- One half of a rotating rinse arm; it carries fresh hot water out over a 500 × 500 mm rack.
- Datum: the arm's turning axis. The hub's socket is 12.1 mm across and runs from 12 to 20 mm out.
- Three bought fan nozzles: 5 mm shank, 8 mm collar, 1.7 mm orifice. All point the same way; their lean is set when the tube is fixed in the hub.
- The outer end closes with an M10 × 1 screw plug, 8 mm of thread and a 3 mm head, so that scale can be flushed out.
- Flow: 3.75 L/min in each tube, at 85 °C.
- Room: 270 mm radius.
- Four in each machine, 6,000 a year.

All three nozzles should spray alike, so the tube must lose little pressure along its length. With a 9 mm bore, 62.5 cm³/s flows at 0.98 m/s, a velocity pressure of about 0.5 kPa. The nozzles need 9.2 m/s, or 42 kPa, so the feed is even.

The socket sets 12 mm outside, which makes the wall 1.5 mm. I use stainless 304 tube: it stands hot fresh water and can be welded to hub and nozzles.

At 232 mm long it reaches 244 mm from the axis, and 247 with the plug. The 5.1 mm nozzle holes lie 60, 140 and 215 mm from the inner end, in one line through one wall, so a simple jig drills them.

The outer 10 mm is tapped M10 × 1. The fine thread leaves 1 mm of wall around it, and the last nozzle hole ends more than 4 mm before it.

The model, in CadQuery:

```python
"""Rinse tube. z runs outward from its inner end, which lies 12 mm from the arm's turning axis."""

import cadquery as cq

PIPE_D = 12
PIPE_WALL = 1.5
RINSE_L = 232
NOZZLE_D = 5
RINSE_JETS = (60, 140, 215)

pipe = (
    cq.Workplane("XY")
    .circle(PIPE_D / 2)
    .circle(PIPE_D / 2 - PIPE_WALL)
    .extrude(RINSE_L)
)

# tapped M10 x 1 for the end plug
plug_hole = cq.Workplane("XY", origin=(0, 0, RINSE_L)).circle(10 / 2).extrude(-10)

jets = (
    cq.Workplane("YZ")
    .pushPoints([(0, z) for z in RINSE_JETS])
    .circle((NOZZLE_D + 0.1) / 2)
    .extrude(PIPE_D)
)

result = pipe.cut(plug_hole).cut(jets)
```
